Please design the fork that carries a robotic mower's front roller. Datum: the swivel axis where it meets the ground, forward positive.

The swivelling stem ends at a height of 117 in a flat face 19 mm across, with an M6 thread in its middle. The roller is 110 mm across and 28 mm wide. Its 6 mm axle bolt lies 37 mm behind the datum at a height of 55, and the spacers on it are 33.8 mm long overall. A guard strap lies against the fork's outer faces at axle height; the axle bolt and one M3 screw a side, 16 mm behind the axle, hold it.

The roller meets kerbs that push it back with 120 N, while it carries 70 N. Everything swivels freely, through wet grass and grit. There are two on each mower, 8,000 a year.

At 8,000 a year a progressive die pays, so the fork is one strip of 3 mm DC01 steel, pierced, notched and bent into a U. It is zinc plated afterwards against the wet.

The inside is 34 mm wide. The spacers fill that to within 0.2 mm, so the axle bolt clamps the legs without pulling them in, and the tyre has 3 mm free on each side.

The legs start 30 mm wide under the stem and sweep back to the axle. At the top a kerb bends them with 120 × 59 + 70 × 37 = 9.7 N m. The legs, two sections of 30 x 3 mm, see only 11 MPa. The top plate is weaker, because each half of it twists between leg and stem: 4,850/(30 × 3²/3) = 54 MPa, which DC01 still carries. The 3 mm also give the M3 threads six turns, with no nut inside beside the tyre.

The top plate has a 6.4 mm hole for the stem's screw. It ends 17 mm behind the swivel axis, where the tyre's curve is still 8 mm below it.

CAD program (FreeCAD, mm):

```python
"""Caster fork."""

import math
import FreeCAD as App
import Part
from FreeCAD import Vector

TRAIL = 37
ROLLER_R = 55
FORK_T, FORK_GAP, FORK_TOP, FORK_XS, STRAP_SCREW = 3, 34, 117, (-17, 13), 16
FORK_LEG = [(FORK_XS[1], 76, 48), (-22, 44, 14), (-62, 44, 8), (-62, 64, 12), (FORK_XS[0], 86, 26)]


def outline(corners):
    """The face inside corners (point, radius)."""
    points, turns = [c[0] for c in corners], []
    for k, (point, radius) in enumerate(corners):
        if not radius:
            turns.append((point,))
            continue
        u = (point - points[k - 1]).normalize()
        v = (points[(k + 1) % len(points)] - point).normalize()
        half = u.getAngle(v) / 2
        reach = radius * math.tan(half)
        middle = point + (v - u).normalize() * (radius * (1 / math.cos(half) - 1))
        turns.append((point - u * reach, middle, point + v * reach))
    edges = []
    for k, turn in enumerate(turns):
        edges.append(Part.LineSegment(turns[k - 1][-1], turn[0]).toShape())
        if len(turn) == 3:
            edges.append(Part.Arc(*turn).toShape())
    return Part.Face(Part.Wire(edges))


def across(corners, y0=-300, y1=300):
    """A side view (x, z, radius) extruded from y0 to y1."""
    return outline([(Vector(x, y0, z), r) for x, z, r in corners]).extrude(Vector(0, y1 - y0, 0))


def lengthwise(corners, x0, x1):
    """A front view (y, z, radius) extruded from x0 to x1."""
    return outline([(Vector(x0, y, z), r) for y, z, r in corners]).extrude(Vector(x1 - x0, 0, 0))


half = FORK_GAP / 2
fork = lengthwise([(-half - FORK_T, 30, 0), (-half, 30, 0), (-half, FORK_TOP - FORK_T, FORK_T), (half, FORK_TOP - FORK_T, FORK_T), (half, 30, 0), (half + FORK_T, 30, 0),
                   (half + FORK_T, FORK_TOP, 2 * FORK_T), (-half - FORK_T, FORK_TOP, 2 * FORK_T)], -80, 30)
fork = fork.common(across([(FORK_XS[0], FORK_TOP + 1, 0), (FORK_XS[1], FORK_TOP + 1, 0), *FORK_LEG]))
fork = fork.cut(Part.makeCylinder(6.4 / 2, 4, Vector(0, 0, FORK_TOP - 4)))
for x, d in ((-TRAIL, 6.2), (-TRAIL - STRAP_SCREW, 3)):  # axle, M3
    fork = fork.cut(Part.makeCylinder(d / 2, 2 * FORK_GAP, Vector(x, -FORK_GAP, ROLLER_R), Vector(0, 1, 0)))

result = fork.removeSplitter()
Part.show(result)
```
